Needed: a cover over the opening where a toothed belt enters the end housing of a linear axis.

- The opening is 50 mm high, centred 42 mm above mid-height, and reaches 30 mm from the beam's end.
- The housing's front is flat for 75 mm from the beam's end, then curves back by 21 mm over the next 72 mm.
- Fixing points: three rubber grommets, 5.8 mm bore and 7 mm long, set in the front. Two are 40 mm from the beam's end at heights 9 and 53 mm; one is 60 mm away at height 31 mm.
- The carriage comes right up to the beam's end when its buffer is fully squeezed. It overlaps the cover in depth, so nothing may cross that plane.
- Fitters take it off by hand with a blade under the far end. A recess in the housing's front, about 7 mm deep at the cover's tip, lets the blade in.
- Load: handling only. Dry, dusty hall.
- The machine works behind a guard whose door stops the drives. That guard, not this cover, keeps people from the belt.
- Two per machine, 300 a year, the same piece at both ends.

Only handling loads act, so a thin plastic shell is enough. A domed shape milled from solid would be mostly chips; at 300 a year a simple two-plate tool for ABS is the better way.

The shell is 2 mm thick, about 82 mm high and 116 mm long, and stands 11 mm proud. It is symmetrical about height 31 mm, so turning it over fits the other end. Past 66 mm it bends by 11 degrees to follow the housing's front, and ends in a round nose.

The side toward the beam is open. Its edge stays 1 mm behind the beam's end, clear of the carriage, and leans back 3 degrees, which also gives draft to the tool. Fingers fit through the open side, so only the machine's guard keeps them from the belt.

Three 6 mm pegs push into the grommets, whose 5.8 mm bores grip them. Each peg is tapered for release and cored to 4 mm up to the dome. That leaves walls of about 1 mm in the grommet and up to 1.35 mm at the dome, two thirds of the shell's thickness, which keeps a sink mark on the visible face faint.

The model, in CadQuery:

```python
"""Belt cover. A domed shell over the belt's mouth, open toward the beam, and pushed by three pegs into rubber grommets in the housing.
The beam's end is at x = 0, the housing's flat front at y = -143, and z = 0 lies 31 mm above mid-height."""

import math

import cadquery as cq

LEAD_IN = 0.5
HOUSING_LENGTH, HOUSING_DEPTH, HOUSING_TOP, HOUSING_NOSE, HOUSING_CURVE = 147, 143, 93, 122, 75
COVER_HALF = 42
COVER_RISE = 11
COVER_CROWN = 150
COVER_EDGE = 12
COVER_WALL = 2
COVER_SETBACK = 1
COVER_LEAN = 3
COVER_BEND_X, COVER_BEND_RADIUS, COVER_BEND = 66, 60, 11  # its nose follows the housing's front
COVER_PEGS, PEG, PEG_BORE, PEG_LENGTH = [(-40, -22), (-40, 22), (-60, 0)], 6, 4, 6


def cover_dome(wall=0, past=0):
    """The belt cover's arch, sunk into the housing's front: straight, bent with the front, and turned into a round nose. With a wall, its hollow."""
    crown, half, base = wall - HOUSING_DEPTH - COVER_RISE, COVER_HALF - wall, COVER_EDGE - HOUSING_DEPTH + wall
    radius, edge = COVER_CROWN - wall, COVER_EDGE - wall

    # where the rounded edge meets the side and the crown
    centre = crown + radius
    reach = math.sqrt((radius - edge) ** 2 - (half - edge) ** 2)
    side = centre - reach
    scale = radius / (radius - edge)
    shoulder_y, shoulder_z = centre - reach * scale, (half - edge) * scale

    plane = cq.Workplane("YZ", origin=(-COVER_BEND_X, 0, 0))
    section = (
        plane.moveTo(base, -half)
        .lineTo(side, -half)
        .tangentArcPoint((shoulder_y, -shoulder_z), relative=False)
        .tangentArcPoint((shoulder_y, shoulder_z), relative=False)
        .tangentArcPoint((side, half), relative=False)
        .lineTo(base, half)
        .close()
    )
    straight = section.extrude(COVER_BEND_X + past)

    bend_y = COVER_BEND_RADIUS - HOUSING_DEPTH
    bend = (
        plane.moveTo(base, -half)
        .lineTo(side, -half)
        .tangentArcPoint((shoulder_y, -shoulder_z), relative=False)
        .tangentArcPoint((shoulder_y, shoulder_z), relative=False)
        .tangentArcPoint((side, half), relative=False)
        .lineTo(base, half)
        .close()
        .revolve(COVER_BEND, (bend_y, 0), (bend_y, -1))
    )
    nose = (
        cq.Workplane("YZ", origin=(-COVER_BEND_X, 0, 0))
        .moveTo(base, 0)
        .lineTo(base, half)
        .lineTo(side, half)
        .tangentArcPoint((shoulder_y, shoulder_z), relative=False)
        .tangentArcPoint((crown, 0), relative=False)
        .close()
        .revolve(180, (0, 0), (-1, 0))
        .rotate((-COVER_BEND_X, bend_y, 0), (-COVER_BEND_X, bend_y, -1), COVER_BEND)
    )
    return straight.union(bend).union(nose)


def cover_seat():
    """The housing's front, carried on past the beam's end."""
    return (
        cq.Workplane("XY", origin=(0, 0, -HOUSING_TOP))
        .moveTo(-HOUSING_LENGTH, -HOUSING_NOSE)
        .lineTo(-HOUSING_LENGTH, 0)
        .lineTo(HOUSING_LENGTH, 0)
        .lineTo(HOUSING_LENGTH, -HOUSING_DEPTH)
        .lineTo(-HOUSING_CURVE, -HOUSING_DEPTH)
        .tangentArcPoint((-HOUSING_LENGTH, -HOUSING_NOSE), relative=False)
        .close()
        .extrude(2 * HOUSING_TOP)
    )


def cover_peg():
    """With its draft and lead-in; it is cored up to the dome, to keep the sink mark faint."""
    profile = [(PEG_BORE - 0.4, -COVER_RISE), (PEG + 0.4, -COVER_RISE), (PEG + 0.1, 0), (PEG - 0.05, PEG_LENGTH - LEAD_IN), (PEG - 2 * LEAD_IN, PEG_LENGTH), (PEG_BORE, PEG_LENGTH)]
    return cq.Workplane("XY").polyline([(d / 2, y) for d, y in profile]).close().revolve(360, (0, 0), (0, 1))


lean = math.radians(COVER_LEAN)
beam_side = (
    cq.Workplane(cq.Plane(origin=(-COVER_SETBACK, -HOUSING_DEPTH, 0), xDir=(0, 0, 1), normal=(math.cos(lean), -math.sin(lean), 0)))
    .rect(4 * COVER_HALF, 4 * COVER_HALF)
    .extrude(20)
)

part = cover_dome().cut(cover_dome(COVER_WALL, past=1)).cut(cover_seat()).cut(beam_side)
peg_limit = cover_dome(COVER_WALL / 2)
for x, z in COVER_PEGS:
    part = part.union(cover_peg().translate((x, -HOUSING_DEPTH, z)).intersect(peg_limit))

result = part
```
